- Closes the back of a three-outlet module in a rack power strip, backs its contacts and guides passing wires.
- Datum: the module's centre, depths from its front. Modules repeat every 85.
- The module's back is 21.6 deep. Its sides, at ±17.1, have seats 9 wide, from 9.75 to 12.75 deep, at heights -26 and 22.
- Bare rails, 2.5 thick, run vertically at 0 and ±7, 26 deep. Their contacts' tails end 28.2 deep, within heights ±28.3.
- In one module in four, the rails end in insulated splices, 6.5 thick, which begin at height 31.5 and run on upward past the module.
- Two ribs of the module, at ±3.5, reach 27.6 deep.
- Six insulated wires, 3.4 thick, pass vertically, three a side. The housing's back is 42.9 deep.
- A plug pushes the contacts back with up to 50 N an outlet.
- 230 V, flame class V0; fitted by hand without tools.
- 240,000 a year.

Fitting without tools means snap hooks. Four arms reach forward along the module's sides to barbs of 0.7 mm. An arm is about 1.5 mm thick and 16.85 mm long to the catch, so snapping strains it by 1.5 x 1.5 x 0.7 / 16.85² = 0.55 %, which PC V0 bears well. A window through the plate behind each barb lets a pin of the mould form it, so the tool needs no slides.

The plate is 2.6 mm thick and stands on the module's back on two long walls, at ±11.2. Three ribs, 2.4 mm wide and 61 mm long, end 0.15 mm behind the contacts' tails and take the plug's push. They stop 1 mm short of the splices. The plate clears these by only 0.1 mm, so a push can bring them against it before the tails reach the ribs, and a sleeve that crimping leaves thicker than 6.7 mm presses on it from the start. The plate's front still needs a recess 0.5 mm deep between the long walls, from height 31 to its upper end; that leaves 2.1 mm of plate and clears the splices by 0.6 mm.

On the rear, combs 8 mm high have three slots a side. At 3.2 mm they grip the 3.4 mm wires lightly, and the housing's back is too close for a wire to escape.

The model, in FreeCAD:

```python
"""C13 retainer."""

from math import cos, radians, sin, tan
import FreeCAD as App
import Part
from FreeCAD import Vector

WIDTH = 62
GANG = 85
END_PLAY = 0.3
WALL = 1.8
DRAFT = 0.6
ROOT_R = 0.5
NOSE_L = 20
FLOOR = 1.6
BACK = NOSE_L + FLOOR
C13_GROOVE = (30.6, 22.6)
C13_POLES = 14
C13_PITCH = 24
C13_ROWS = (-C13_PITCH, 0, C13_PITCH)
RIB = 1.2
BARRIER_L = 61
RAIL_Y = 26
RAIL_PITCH = C13_POLES / 2
CLIP_END, EYE_END = RAIL_Y + 2.2, RAIL_Y + 3.2  # where the tails end here, and in the strip's larger outlets, whose retainer has its plate at the same depth
HOOK_W, HOOK_T, HOOK_LEAN, BARB, BARB_L, CATCH_Z = 8, 1.5, 0.15, 0.7, 2.5, 12.5
C13_HOOKS = [y - 2 for y in C13_ROWS[::2]]
RETAINER_T = 2.6
HOOK_TAPER = 4
WINDOW = 3.8
SEAT_PLAY = 0.15
RETAINER_Z = EYE_END + SEAT_PLAY
RETAINER_BACK = RETAINER_Z + RETAINER_T
SKIRT_X, BACKING_W = 11.2, 2.4
COMB_X, COMB_Y, COMB_PITCH, COMB_SLOT, COMB_L, COMB_H = 10.6, -13, 4.6, 3.2, 6, 8  # grips three feed wires a side


def tapered(width, length, z, height, taper):
    """A centred block that narrows from height z, upward or, with a negative height, downward."""
    x, y = width / 2, length / 2
    inset = abs(height) * tan(radians(taper))
    block = Part.makeWedge(-x, 0, -y, inset - y, inset - x, x, abs(height), y, y - inset, x - inset)
    return block.rotated(Vector(0, 0, 0), Vector(1, 0, 0), 90 if height > 0 else -90).translated(Vector(0, 0, z))


def at_hooks(hooks, *profile):
    """This profile at each hook, on both sides, widening toward the retainer's plate."""
    base_w = HOOK_W + 2 * (RETAINER_BACK - CATCH_Z) * tan(radians(HOOK_TAPER))
    taper = tapered(WIDTH, base_w, RETAINER_BACK, -RETAINER_BACK, HOOK_TAPER)
    points = [Vector(x, -HOOK_W, z) for x, z in profile]
    face = Part.Face(Part.makePolygon(points + points[:1]))
    one = face.extrude(Vector(0, 2 * HOOK_W, 0)).common(taper)
    other = one.rotated(Vector(0, 0, 0), Vector(0, 0, 1), 180)
    every = [side.translated(Vector(0, y, 0)) for y in hooks for side in (one, other)]
    return every[0].multiFuse(every[1:])


def hook_windows(groove_size, hooks):
    """The tapered room behind each barb, down through the retainer's plate."""
    x = groove_size[0] / 2 + WALL
    return at_hooks(hooks, (x - BARB, CATCH_Z), (x, CATCH_Z), (x + HOOK_LEAN, RETAINER_BACK), (x + HOOK_LEAN - WINDOW, RETAINER_BACK))


def skirt(length):
    """A drafted wall below the plate, with rounded roots along its sides."""
    height, draft = RETAINER_Z - BACK, radians(DRAFT)
    root = ROOT_R * (1 - sin(draft)) / cos(draft)  # from the corner to where the rounding ends
    middle = radians(135) - draft / 2  # of the rounding, seen from its centre

    def at(x, z):
        return Vector(x, -length / 2, RETAINER_Z + z)

    foot = at(RIB / 2 - height * tan(draft), -height)
    root_start = at(RIB / 2 - root * sin(draft), -root * cos(draft))
    root_middle = at(RIB / 2 + root + ROOT_R * cos(middle), -ROOT_R + ROOT_R * sin(middle))
    root_end = at(RIB / 2 + root, 0)
    wire = Part.Wire([
        Part.LineSegment(at(0, -height), foot).toShape(),
        Part.LineSegment(foot, root_start).toShape(),
        Part.Arc(root_start, root_middle, root_end).toShape(),
        Part.LineSegment(root_end, at(0, 0)).toShape(),
        Part.LineSegment(at(0, 0), at(0, -height)).toShape(),
    ])
    half = Part.Face(wire).extrude(Vector(0, length, 0))
    whole = half.fuse(half.mirror(Vector(0, 0, 0), Vector(1, 0, 0))).removeSplitter()
    ends = tapered(WIDTH, length, RETAINER_Z, -height, DRAFT)
    return whole.common(ends)


def retainer(pitch, groove_size, hooks, walls):
    x, tip = groove_size[0] / 2 + WALL, CATCH_Z - BARB_L
    length = pitch - 2 * END_PLAY
    arms = at_hooks(hooks, (x, RETAINER_Z), (x, CATCH_Z), (x - BARB, CATCH_Z), (x - BARB, CATCH_Z - 0.5), (x + 0.3, tip),
                    (x + HOOK_T - HOOK_LEAN, tip), (x + HOOK_T + HOOK_LEAN, RETAINER_Z))  # with a square catch and a lead-in
    half_w = x + HOOK_T + HOOK_LEAN
    plate = Part.makeBox(2 * half_w, length, RETAINER_T, Vector(-half_w, -length / 2, RETAINER_Z))
    plate = plate.makeFillet(2, [edge for edge in plate.Edges if edge.BoundBox.ZLength > RETAINER_T / 2])
    parts = [arms]
    # walls beside the rails, on which it stands
    for wall in walls:
        for side in (-1, 1):
            parts.append(skirt(length).translated(Vector(side * wall, 0, 0)))
    # combs; the housing's back shuts their slots
    tooth = tapered(COMB_PITCH - COMB_SLOT, COMB_L, RETAINER_BACK, COMB_H, DRAFT)
    for side in (-1, 1):
        for i in (-1.5, -0.5, 0.5, 1.5):
            parts.append(tooth.translated(Vector(side * COMB_X + i * COMB_PITCH, COMB_Y, 0)))
    return plate.multiFuse(parts).cut(hook_windows(groove_size, hooks))


# ribs behind the contacts' tails take the plug's push
rib = tapered(BACKING_W, BARRIER_L, RETAINER_Z, -(EYE_END - CLIP_END), DRAFT)
ribs = [rib.translated(Vector(i * RAIL_PITCH, 0, 0)) for i in (-1, 0, 1)]

result = retainer(GANG, C13_GROOVE, C13_HOOKS, [SKIRT_X]).multiFuse(ribs).removeSplitter()
Part.show(result)
```
